- A removable shelf for the autopilot of a small drone. It covers the camera, so it must come out upward through the hatch for camera service.
- Front: a bulkhead 3 mm thick with two slots, 10.4 x 2.4 mm, 4 mm left and 28 mm right of the centreline. Distances below run aft from its rear face.
- Rear: it rests on a beam from 88 to 116 mm. A nut for an M3 screw sits in the beam at 95 mm; its 4.2 mm barrel stands 1 mm proud. The screw has a washer 9 mm across under its head. A canopy clip occupies the beam from 107 mm aft.
- Autopilot, 50 x 82 mm, 38 g: centred 10 mm right, at 44 mm. Pressure sensor, 18 x 20 mm: 31.5 mm left, at 17 mm.
- The floating camera's mounting screw, 13 mm across, is at 57 mm on the centreline, only 1.2 mm below the shelf. The heads of the camera's four rubber dampers, which move with it, are 2.5 mm below the shelf.
- Free width: 42 mm either side at the beam.
- Load under 2 N at 4 g. 500 per year.

Service decides this shelf. Tabs at the front and one screw at the rear hold it, so a single tool frees the camera.

To come out, it must slide aft by more than the tabs' 3 mm. The screw's hole is therefore a slot, 4.6 mm wide with 4 mm between its end centres, which runs over the nut's barrel. The washer spans it; the bare head would catch only about 0.5 mm of plywood on each side. The shelf ends 101.5 mm behind the bulkhead. Slid back by 3.5 mm, it still misses the canopy's clip by about 2 mm.

The load is tiny, so 2 mm plywood is ample, laser-cut and varnished. At 82 mm wide it holds autopilot and sensor side by side and fits between the beam's supports.

A window of 30 x 52 mm under the autopilot lies over the camera's screw, so the camera can rise by 2.5 mm instead of 1.2 before it touches the shelf, and then its dampers' soft heads touch first. A second one, 16 x 52 mm on the left, saves weight. The rims that remain carry the autopilot's edges.

CAD program (CadQuery, mm):

```python
"""Autopilot shelf. Its tabs slide into the middle bulkhead and one screw holds it; it lifts out through the hatch, which frees the camera.

x runs right from the centreline, y forward and z up from the shelf's underside; the bulkhead's rear face is at y = 237.
"""

import cadquery as cq

SLIP = 0.2
PLY, THIN_PLY = 3, 2
MIDDLE_BULKHEAD_Y = 237
SHELF_W = 82
SHELF_REAR = 135.5
SHELF_SCREW_Y = 142
TAB_W = 10
AUTOPILOT_X = 10
AUTOPILOT_Y = 193

TEE_NUTS = {3: (11, 4.2, 4), 4: (15, 5.5, 5)}  # flange, barrel, the barrel's length
SHELF_TABS = (-4, 28)


def windows(body, *rows):
    """Lightening holes and cable ways: x, y, width, height."""
    for x, y, width, height in rows:
        hole = (
            cq.Workplane("XY", origin=(x, y, 0))
            .rect(width, height)
            .extrude(PLY)
            .edges("|Z")
            .fillet(min(width, height, 16) / 2 - 0.5)
        )
        body = body.cut(hole)
    return body


shelf = cq.Workplane("XY", origin=(0, SHELF_REAR, 0)).box(
    SHELF_W, MIDDLE_BULKHEAD_Y - SHELF_REAR, THIN_PLY, centered=(True, False, False)
)
tabs = (
    cq.Workplane("XY")
    .pushPoints([(x, MIDDLE_BULKHEAD_Y + PLY / 2) for x in SHELF_TABS])
    .rect(TAB_W, PLY)
    .extrude(THIN_PLY)
)
slot_w = TEE_NUTS[3][1] + 2 * SLIP
screw_slot = (
    cq.Workplane("XY", origin=(0, SHELF_SCREW_Y + 2, 0))
    .slot2D(4 + slot_w, slot_w, 90)
    .extrude(THIN_PLY)
)
shelf = shelf.union(tabs).cut(screw_slot)
shelf = windows(shelf, (AUTOPILOT_X - 3, AUTOPILOT_Y, 30, 52), (-26, 178, 16, 52))

result = shelf
```
